A drone's propeller has two folding blades between a hub and this cap. The cap holds the blades against their pull and limits their swing.
Heights are from the hub's top face, distances from the shaft.
1. Blade pivots: 8 mm either side. The blade's eye is 3.7 mm thick, with a 4.2 mm bore and a 4.5 mm outer radius.
2. Each blade swings freely and must stop at 110° either way.
3. The hub has 2 mm holes at the pivots. A 1.7 mm thread-forming screw comes up through each and stands out 4.3 mm.
4. The 2 mm shaft rises 3.9 mm.
5. Two screws with 4 mm heads sit 7.4 mm from the shaft, square to the pivots' line. They are driven from above with the cap on.
6. At 10,300 rpm each blade pulls outward with 88 N.

Four go on each drone: 120,000 a year.

The pull of 88 N decides the material: glass-filled nylon, injection moulded.

Each blade turns on a 4 mm peg moulded on the cap. The peg is 3.9 mm long, which gives the 3.7 mm eye 0.2 mm of end play. Its 1.4 mm bore takes the screw from the hub. If the cap alone held the peg, 88 N at 1.95 mm would bend it with 172 N·mm, or 28 MPa at the root. The screw ties its other end to the hub and lowers that.

The plate is 26 × 10.4 mm and 2.4 mm thick. At 5.2 mm half width it just clears the heads of the hub's screws, which reach in to 5.4 mm.

A web 2.8 mm thick and 10 mm wide stands across the middle. The blades' flanks meet it at 110°. A thickened core round the shaft carries a 2.1 mm hole. Everything stands on the underside of the plate, so the mould opens straight.

The model, in CadQuery:

```python
"""Hub cap. Heights here count from the motor's underside, so the hub's top face is at HUB_TOP."""

import math
import cadquery as cq

RIB_DRAFT = 0.5
PILOT = 1.4
LEFT, RIGHT = -1, 1
SIDES = (LEFT, RIGHT)
PLAY = 0.2
SHAFT_D = 2
HUB_TOP = 26
HUB_LENGTH = 26
HUB_WIDTH = 10.4
ROOT_T, ROOT_R, PEG_D, PIVOT, SWING = 3.7, 4.5, 4, 8, 110
CAP_Z = HUB_TOP + ROOT_T + PLAY


def post(x, y, root, tip, d, draft=RIB_DRAFT):
    """A round boss or core pin, d across at its root and narrowing towards its tip."""
    h = tip - root
    if not draft:
        return cq.Workplane("XY", origin=(x, y, root)).circle(d / 2).extrude(h)
    tip_r = d / 2 - h * math.tan(math.radians(draft))
    return cq.Workplane(obj=cq.Solid.makeCone(d / 2, tip_r, h, cq.Vector(x, y, root), cq.Vector(0, 0, 1)))


def block(length, width, root, tip, draft=RIB_DRAFT):
    """A centred rectangular block, length by width at its root and narrowing towards its tip."""
    inset = (tip - root) * math.tan(math.radians(draft))
    return (
        cq.Workplane("XY", origin=(0, 0, root))
        .rect(length, width)
        .workplane(offset=tip - root)
        .rect(length - 2 * inset, width - 2 * inset)
        .loft(ruled=True)
    )


over = math.radians(SWING - 90)
web = PIVOT - ROOT_R / math.cos(over) - 5 * math.tan(over)
cap = (
    cq.Workplane("XY", origin=(0, 0, CAP_Z))
    .rect(HUB_LENGTH, HUB_WIDTH)
    .extrude(2.4)
    .edges("|Z")
    .fillet(4.4)
    .faces(">Z")
    .edges()
    .fillet(0.7)
)
cap = cap.union(block(2 * web, 10, HUB_TOP, CAP_Z, -RIB_DRAFT))
cap = cap.union(post(0, 0, HUB_TOP, CAP_Z, 4.4, -RIB_DRAFT))
cap = cap.cut(post(0, 0, HUB_TOP, CAP_Z + 3, SHAFT_D + 0.1, 0))
for side in SIDES:
    cap = cap.union(post(PIVOT * side, 0, HUB_TOP, CAP_Z, PEG_D, 0))
    cap = cap.cut(post(PIVOT * side, 0, HUB_TOP, HUB_TOP + 5, PILOT))

result = cap
```
